- Pins a thin plastic or brass ring to the outside of a mast tube; two per joint, on opposite sides.
- Datum: the tube's outer surface, measured outward.
- Tube: seven sizes, 15 to 27 mm in outside diameter; wall 0.4 mm, with a 2 mm hole. Other parts slide inside it, so nothing may show there.
- Ring: wall 0.53 mm, with a 3 mm hole over the tube's.
- A larger tube slides over the ring; its bore lies 0.6 mm out.
- Load: 18 N along the mast, shared by two.
- The joint must come apart by hand once the larger tube is drawn off.
- 420 a year.

With 0.6 mm to work in, no screw or rivet head fits, and the joint must open by hand. The larger tube can do the holding: a loose stepped pin drops into the two holes, and that tube shuts it in.

The shank is 1.96 mm in diameter and 0.35 mm long, so it ends 0.05 mm short of the tube's inside. The head is 2.96 mm across and 0.4 mm high, and stays below the ring's surface. It can drift out until the rim of its flat head meets the larger tube's curved bore. On the 27 mm tube, with the tubes centred, that is √(14.1² − 1.48²) − 13.9 = 0.12 mm; smaller tubes allow less. With the ring's 0.6 − 0.53 = 0.07 mm of play all on one side it is 0.19 mm, which still leaves 0.16 mm in the tube. That small hold is the weak point, and the ring must fit closely.

Each pin carries 9 N. On the full shank that is 9 / (1.96 × 0.35) = 13 MPa of bearing pressure; drifted out, about 29 MPa.

Brass rod turns cleanly at this size, and each pin is parted off in one chucking, then tumbled.

The part in CadQuery (millimetres):

```python
"""Ring button. Pins a stop ring to its tube, and the outer tube keeps it in. With that tube drawn off, the stage comes apart by hand."""

import cadquery as cq

BUTTON_HEAD = (3, 0.4)
BUTTON_SHANK = (2, 0.35)
BUTTON_PLAY = 0.04


def half_section(points):
    """The (radius, height) outline of a round piece about Z."""
    return cq.Workplane("XZ").polyline(points).close()


def button_outline():
    (head, high), (shank, long) = BUTTON_HEAD, BUTTON_SHANK
    return [(r - BUTTON_PLAY / 2, z) for r, z in ((shank / 2, -long), (shank / 2, 0), (head / 2, 0), (head / 2, high))]


outline = button_outline()
button = half_section([(0, outline[0][1]), *outline, (0, outline[-1][1])]).revolve(360, (0, 0, 0), (0, 1, 0))

result = button
```
